Seal the joint between a robot housing and its plastic cap against dust and splashes, to IP54.

- The housing's rim is a cone cut at a slant. The cone's radius is 76.5 mm at height 88 and 70.5 mm at height 186. The cut runs from height 112 on one side to 174.5 on the other.
- The rim's wall is 4.5 mm thick, measured level. The cap's trim ring covers its outer 3.5 mm.
- Three screws pull the cap down until 2 mm remains between the two faces.
- The cap comes off for service, and the seal must stay with it.
- It should not show outside.
- 0 to 50 °C. 2,000 a year.

Both faces are flat, even though they lie at a slant, so a flat ring does the job. I die-cut it from closed-cell EPDM foam with adhesive on one side. The adhesive holds it to the trim ring when the cap is lifted.

The foam is 3 mm thick and closes to 2 mm, a squeeze of one third. That takes up unevenness in a painted casting and a moulded ring without much load on three screws.

The outline follows the slanted cut, so it is an oval of about 157 × 144 mm. Half way up the 2 mm gap its outer edge lies 0.9 mm inside the skin and its inner edge 3.5 mm, both measured level.

Its edges are cut square to the slanted faces, while the skin runs on nearly upright. With an outline taken at the housing's rim, 0.4 mm inside the skin, the foam would stand out by about 0.5 mm under the trim ring on the low side. Taken half way up the gap, the outline leaves foam 2.6 mm wide, at least 0.4 mm inside the skin at both faces. On the high side the trim ring presses about 2.3 mm of that width. The foam's edge can still be seen in the open gap, so I take the foam in the housing's grey.

CAD program (CadQuery, mm):

```python
"""Cap gasket 32, laid flat: z = 0 is its face on the housing's slanted rim, and x points to the rim's high side."""

import cadquery as cq
from math import sqrt

# Size 32
skin_r, knee = 76.5, 88
crown_r, top = 70.5, 186
low, high = 112, 174.5
GASKET_T = 2  # squeezed, between the housing's rim and the trim ring
GASKET_FREE = 3
TRIM_WALL = 3.5


def skin(z):
    """Radius of a joint's outside above its widest line."""
    return skin_r + (crown_r - skin_r) * (z - knee) / (top - knee)


def slant():
    """The housing's slanted rim."""
    a, b = cq.Vector(-skin(low), 0, low), cq.Vector(skin(high), 0, high)
    return cq.Plane(origin=(a + b) * 0.5, xDir=b - a, normal=(b - a).cross(cq.Vector(0, 1, 0)))


def wall_ellipse(plane, origin, depth):
    """Centre and radii of the ellipse in which a slanted plane cuts the cone at a depth under the skin."""
    run, rise = plane.xDir.x, plane.xDir.z
    slope = (crown_r - skin_r) / (top - knee)
    x_min, x_max = [(skin(origin.z) - depth - side * origin.x) / (side * run - slope * rise) for side in (-1, 1)]
    x = (x_min + x_max) / 2
    y_radius = sqrt((skin(origin.z + x * rise) - depth) ** 2 - (origin.x + x * run) ** 2)
    return x, (x_max - x_min) / 2, y_radius


# The foam is drawn at its free thickness. Its outline is taken half way up the gap, so that its square edges stay inside the skin at both faces.
rim = slant()
middle = rim.origin + rim.zDir * (GASKET_T / 2)
outer_x, outer_a, outer_b = wall_ellipse(rim, middle, 0.9)
inner_x, inner_a, inner_b = wall_ellipse(rim, middle, TRIM_WALL)

result = (
    cq.Workplane("XY")
    .moveTo(outer_x, 0)
    .ellipse(outer_a, outer_b)
    .moveTo(inner_x, 0)
    .ellipse(inner_a, inner_b)
    .extrude(GASKET_FREE)
)
```
